Four lifting screws must turn in step, and this part links them. Datum: lift axis, heights above the floor, mm.
- Each screw has a gear of 50 teeth, module 2, 20° pressure angle, 16 wide from height 47. The four stand 170 from the axis. One is driven and passes power to the other three through this part.
- Worst tooth force: 580 N, at the driven gear. Speed up to 65 rpm.
- It runs on a thin four-point bearing, 150 × 176 × 13, from height 47 to 60, and must be held to its outer ring both ways.
- A fixed hub fills the bearing's bore, with a clamp ring of 156 diameter on it up to height 63. Cameras stand above the hub, and one looks down through it. Their cables stay still and cross over this part, at height 73 or more.
- The bed below has its top at 43, with a groove 2 deep and 12 wide on a 192 circle.
- Grease-lubricated, indoors. 250 a year.

A centre distance of 170 with 50-tooth mates fixes 120 teeth. The part is a ring, 244 over the tips, with a 176 bore for the bearing. C45 is turned and hobbed; at this number a cutting tool for the teeth costs far less than a die.

It is as wide as its mates, 16. The worst tooth sees 580 / (16 × 2 × 0.45) = 40 MPa, so it needs no hardening. Teeth are thinned for backlash, so four meshes can't bind.

The bearing is 13 wide, and the remaining 3 mm becomes a lip of 170 bore over its outer ring. The lip stops the gear from dropping. Four M4 threads on a 192 circle take a retaining ring from below, and their screw heads run in the bed's groove. Blackening and grease keep off rust.

CAD program (build123d, mm):

```python
"""Central gear."""

import math
from build123d import *

SIDES = (-1, 1)
MODULE, BACKLASH = 2, 0.12
CENTRAL_TEETH = 120
GEAR_Z = 47
GEAR_W = 16
THIN_BEARING = (150, 176, 13)
KEEPER_CIRCLE = 192
HUB_TOP = GEAR_Z + THIN_BEARING[2]


def polar(radius, angle):
    return radius * math.cos(math.radians(angle)), radius * math.sin(math.radians(angle))


def circle_of(diameter, count, start=0.0):
    return [polar(diameter / 2, start + k * 360 / count) for k in range(count)]


def turned(profile):
    """A round solid about z from its half section, as (diameter, z)."""
    with BuildPart() as part:
        with BuildSketch(Plane.XZ):
            Polygon(*[(d / 2, z) for d, z in profile], align=None)
        revolve(axis=Axis.Z)
    return part.part


def gear_face(teeth):
    """Involute teeth of 20 degrees, one of them on +x, with the hob's fillet at the root."""
    pitch, pressure = MODULE * teeth / 2, math.radians(20)
    base, root, tip = pitch * math.cos(pressure), pitch - 1.25 * MODULE, pitch + MODULE
    involute = lambda r: math.tan(a := math.acos(min(base / r, 1))) - a
    half = lambda r: math.degrees((math.pi * MODULE / 2 - BACKLASH) / (2 * pitch) + involute(pitch) - involute(r))
    low, floor = max(base, root + 0.4 * MODULE), 180 / teeth - math.degrees(0.15 * MODULE / pitch)
    edges = []
    for k in range(teeth):
        at = lambda r, a: polar(r, 360 * k / teeth + a)
        for s in SIDES:
            middle = (low + tip) / 2
            edges += [Edge.make_three_point_arc(*(at(r, s * half(r)) for r in (low, middle, tip))),
                      Edge.make_three_point_arc(at(low, s * half(low)), at(root + 0.3 * (low - root), s * (0.7 * half(low) + 0.3 * floor)), at(root, s * floor))]
        edges += [Edge.make_line(at(tip, -half(tip)), at(tip, half(tip))), Edge.make_line(at(root, floor), at(root, 360 / teeth - floor))]
    return Face(Wire(edges))


def tip_of(teeth):
    return MODULE * (teeth + 2)


def toothed(section, teeth, z0, z1, key=None, bore=0):
    """A turned blank with hobbed teeth, and a keyway on +x if a key is given; this gear has none."""
    with BuildPart() as gear:
        add(turned([(min(d, MODULE * (teeth - 3)), z) for d, z in section]))
        with BuildSketch(Plane.XY.offset(z0)):
            add(gear_face(teeth))
            Circle(MODULE * (teeth - 3) / 2, mode=Mode.SUBTRACT)
        extrude(amount=z1 - z0, dir=(0, 0, 1))
        if key:
            Box(bore / 2 + key[3], key[0], 400, align=(Align.MIN, Align.CENTER, Align.CENTER), mode=Mode.SUBTRACT)
    return gear.part


GEAR_LIP = THIN_BEARING[1] - 6
KEEPER_SCREWS = circle_of(KEEPER_CIRCLE, 4)


def central_gear_section():
    bore, tip = THIN_BEARING[1], tip_of(CENTRAL_TEETH)
    return [(bore + 1, GEAR_Z), (tip, GEAR_Z), (tip, GEAR_Z + GEAR_W), (GEAR_LIP, GEAR_Z + GEAR_W), (GEAR_LIP, HUB_TOP), (bore, HUB_TOP), (bore, GEAR_Z + 0.5)]


with BuildPart() as gear:
    add(toothed(central_gear_section(), CENTRAL_TEETH, GEAR_Z, GEAR_Z + GEAR_W))
    with Locations(KEEPER_SCREWS):
        Hole(2, depth=100)

result = gear.part
```
